Back and sides of a switchgear cabinet on a forge vehicle, between a floor and a top sheet of 420 × 277 mm that stand 460 mm apart. The datum is the lower edge at the open front. A door closes on a gasket there, with twelve M5 screws in weld nuts DIN 929. Eight of them are this part's, 16 mm in from the outer sides at heights of 14, 158, 302 and 446 mm; the other four go into separate lips at top and bottom. One side takes four M32 cable glands, 142 mm behind the front, at heights of 62.5, 142.5, 222.5 and 302.5 mm. A mounting tray 360 mm wide and 420 high, carrying about 6 kg of devices, is fixed to the back. Conductive dust must stay out, and the vehicle shakes. Six are built a year.

Dust gets in through seams, so back, sides and the door's side seats are one sheet. It is 2.5 mm DC01, which folds and welds well, laser-cut with all its holes while flat. The walls add up to 30 + 277 + 420 + 277 + 30 = 1,034 mm before bend allowance.

Four bends with a 3 mm inside radius form the shell. The 30 mm lips are folded first, because the deep sides would later be in the tool's way. The lips turn inward, give the gasket a flat seat and stiffen the open edges. The door's screws sit near the middle of each lip, in 7 mm holes. These take the centring collar of the weld nuts, which is 7 mm across; a plain 5.5 mm clearance hole would be 1.5 mm too small, and the nuts couldn't seat. The separate lips need 7 mm holes for their four nuts too, which is asked of their designer.

The gland holes are 32.5 mm. The back stays plain for the tray's welds.

The part in OpenSCAD (millimetres):

```openscad
/*
Cabinet shell.

x and y are measured from the vehicle's origin: the open front is at x = -877 and faces -x, and the outer sides are at y = 2480, with the glands, and y = 2900.
The solid's lower edge is at z = 0.
*/

$fn = 96;
eps = 0.01;

NUT_COLLAR = 7;  // centring collar of a weld nut DIN 929 M5
CABINET_X = [-877, -600];
CABINET_Y = [2480, 2900];
CABINET_Z = [865, 1330];
CABINET_T = 2.5;
CABINET_LIP = 30;
CABINET_R = 3;  // inside radius of the folds
SIDE_BOLTS = [for (x = [-194, 194], y = [-216, -72, 72, 216]) [x, y]];
GLAND_AT = [for (z = [930, 1010, 1090, 1170]) [-735, z]];
GLAND_D = 32;

CABINET_H = CABINET_Z[1] - CABINET_Z[0] - 2 * CABINET_T;
CABINET_MID_Y = (CABINET_Y[0] + CABINET_Y[1]) / 2;

// The cabinet's outline, inset by a distance, with rounded corners.
module outline(inset, r) {
    offset(r = r)
        offset(delta = -inset - r)
            translate([CABINET_X[0], CABINET_Y[0]])
                square([CABINET_X[1] - CABINET_X[0], CABINET_Y[1] - CABINET_Y[0]]);
}

// The section of the folded sheet, open between the lips.
module folded() {
    difference() {
        outline(0, CABINET_R + CABINET_T);
        outline(CABINET_T, CABINET_R);
        translate([CABINET_X[0] - eps, CABINET_Y[0] + CABINET_LIP])
            square([CABINET_T + 2 * eps, CABINET_Y[1] - CABINET_Y[0] - 2 * CABINET_LIP]);
    }
}

// Cutters through one thickness of the sheet, upwards from z = 0.
module holes(d, spots) {
    for (spot = spots)
        translate([spot[0], spot[1], -eps])
            cylinder(d = d, h = CABINET_T + 2 * eps);
}

difference() {
    linear_extrude(CABINET_H)
        folded();

    translate([CABINET_X[0], CABINET_MID_Y, CABINET_H / 2])
        rotate([90, 0, 90])
            holes(NUT_COLLAR, SIDE_BOLTS);

    translate([0, CABINET_Y[0] + CABINET_T, -CABINET_Z[0] - CABINET_T])
        rotate([90, 0, 0])
            holes(GLAND_D + 0.5, GLAND_AT);
}
```
